A robot's wrist swings in a fork. A reducer in one prong carries and locates it; a ball bearing in the other only supports it. This part holds that bearing in its prong.

- Prong: 60 mm bore, with eight M3 threads on a 68 mm circle, at the bottom of a recess 78 mm across and 8 mm deep. That recess floor is the datum.
- Bearing 6805, 25 × 37 × 7 mm, pressed on the wrist's journal. It lies from 4 mm below the datum to 3 mm above.
- The bearing must not fix the wrist sideways, since the reducer already does.
- A motor lead passes through the hollow journal and coils above.
- Radial load up to 450 N, at three times gravity.
- It is fitted from outside, with the wrist already in the fork.
- 40 a year.

The bearing has to run true to the fork's bore and yet be free to slide. Both are a matter of turning, so I make the cap from 6061 bar and cut spigot and bearing seat in one chucking, which keeps them concentric.

The spigot is 59.96 mm in diameter and enters the bore by 4 mm. The 76 mm flange is 6 mm thick and drops into the 78 mm recess. Eight 3.4 mm holes take the screws.

The bearing's seat is 37.02 mm, so the outer ring can slide. It is 7.3 mm deep for a 7 mm bearing, and the lip above stays 0.3 mm clear. Small differences in length then load nothing.

The lip's 33 mm opening leaves the hollow journal free for the lead. At 450 N the seat sees 450 / (37 × 7) = 1.7 MPa, little for aluminium.

The part in build123d (millimetres):

```python
"""Bearing cap."""

import math
from collections import namedtuple
from build123d import *

CLEAR = {3: 3.4, 4: 4.5, 5: 5.5, 6: 6.6, 8: 9, 10: 11, 12: 13.5, 16: 18}
LEAD_IN = 0.5
SLIP = 0.04  # comes off a metal spigot
FLOAT = 0.02  # a support bearing's outer ring slides in its seat, G6
Reducer = namedtuple("Reducer", "od ft pcd n m body depth outz outd opcd on om start shaft bore ind inz ipcd inn im")
SW56 = Reducer(76, 6, 68, 8, 3, 60, 8, 20, 50, 40, 8, 3, 22.5, 26, 8, 26, 10, 18, 4, 3)
WRIST_BEARING = (25, 37, 7)
BEARING_CAP = ([(SW56.body - SLIP, -4, 0), (SW56.od, 0, 6)], [(WRIST_BEARING[1] + FLOAT, -4, 3.3), (33, 3.3, 6)])  # its lip stands 0.3 free of the bearing
UP = (Align.CENTER, Align.CENTER, Align.MIN)
CUT = Mode.SUBTRACT


def ring(pcd, count, start=0):
    return [(pcd / 2 * math.cos(math.radians(start + 360 * k / count)), pcd / 2 * math.sin(math.radians(start + 360 * k / count))) for k in range(count)]


def places(face, points, z=0):
    return [face * Pos(x, y, z) for x, y in points]


def disc(d, z0, z1, mode=Mode.ADD):
    with Locations((0, 0, z0)):
        Cylinder(d / 2, z1 - z0, align=UP, mode=mode)


def drilled(face, points, d, depth, above=0):
    with Locations(*places(face, points)):
        disc(d, -depth, above, CUT)


def stepped(steps, bore=False):
    """The (radius, z) corners of a row of (diameter, from, to) steps, with a lead-in on each edge that stands out."""
    way, corners = 1 if bore else -1, []
    for k, (d, z0, z1) in enumerate(steps):
        low, high = (not 0 <= n < len(steps) or (steps[n][0] - d) * way > 2 * LEAD_IN for n in (k - 1, k + 1))
        lead = min(LEAD_IN, (z1 - z0) / 3)
        corners += [(d / 2 + way * lead, z0), (d / 2, z0 + lead)] if low else [(d / 2, z0)]
        corners += [(d / 2, z1 - lead), (d / 2 + way * lead, z1)] if high else [(d / 2, z1)]
    return corners


def spun(corners):
    with BuildSketch(Plane.XZ) as half:
        Polygon(*corners, align=None)
    revolve(half.sketch, Axis.Z)


def turned(outside, inside):
    spun(stepped(outside) + (stepped(inside, True)[::-1] if inside else [(0, outside[-1][2]), (0, outside[0][1])]))


def flange_holes(unit):
    return ring(unit.pcd, unit.n, 180 / unit.n)


with BuildPart() as cap:
    turned(*BEARING_CAP)
    drilled(Pos(Z=SW56.ft), flange_holes(SW56), CLEAR[3], SW56.ft)

result = cap.part
```
